This terminal joins up to four earth wires to a flat earth bar in an outdoor cabinet. Each cabinet has two, so 800 are made a year.

Datum: the outer of two mounting studs, with the bar's surface as height zero.

- Studs: M10, 26 mm apart along the bar, standing 28.5 mm above it. Washers are 25 mm across; washers and nut together are 15 mm high.
- The bar is tinned copper, 50 mm wide, and ends 39 mm beyond the outer stud.
- Wires: four stranded conductors up to 250 kcmil, 14.6 mm bare. They arrive from beyond the bar's end, side by side.
- Each wire is clamped and released on its own, from the front, with a hand tool.
- Tightening a wire must not turn the terminal on the bar.
- The seat must keep conducting in damp air.

Every cut across this terminal has the same stepped outline: a thin foot for the studs and a tall block for the wires. So it is sawn from one extruded section, 96 mm wide, then drilled, tapped and tinned. Aluminium 6061-T6 extrudes well and holds a thread. The tin protects the joint with the copper bar.

The foot is 6 mm thick and sits on both studs, so it can't turn. The block starts 15 mm from the outer stud, which leaves 2.5 mm beside the washer, and ends flush with the bar.

Four 16 mm ports at 23 mm pitch leave 7 mm of metal between wires. Their centres are 15 mm up, so 7 mm remains below.

An M12 set screw clamps each wire from the front. The block is 36 mm high to give these screws 13 mm of thread above the port, a little over one diameter.

The model, in build123d:

```python
"""Ground lug."""

from build123d import *

LUG_CORNER = 0.8
EARTH_HOLE = 11
EARTH_PITCH = 26
GROUND_LUG = dict(width=96, toe=39, heel=15, end=39, tang=6, height=36, ports=4, port=16, port_z=15, port_pitch=23, screw=12, screw_l=20,
                  hole=EARTH_HOLE, bolts=[(0, 0), (0, -EARTH_PITCH)])


def lug_section(toe, heel, end, tang, height):
    return [(-toe, 0), (end, 0), (end, height), (heel, height), (heel, tang), (-toe, tang)]


def lug_body(width, toe, heel, end, tang, height, hole, bolts, ports, port, port_z, port_pitch, screw, screw_l):
    with BuildPart() as lug:
        with BuildSketch(Plane.YZ) as section:
            Polygon(*lug_section(toe, heel, end, tang, height), align=None)
            fillet(section.vertices(), LUG_CORNER)
        extrude(amount=width / 2, both=True)
        with Locations(*bolts):
            Hole(hole / 2)
        with Locations(Plane.XZ.offset(-end)), Locations((0, port_z)), GridLocations(port_pitch, 0, ports, 1):
            Hole(port / 2)
        with Locations((0, (heel + end) / 2, height)), GridLocations(port_pitch, 0, ports, 1):
            Hole(screw / 2, height - port_z)
    return lug.part


result = lug_body(**GROUND_LUG)
```
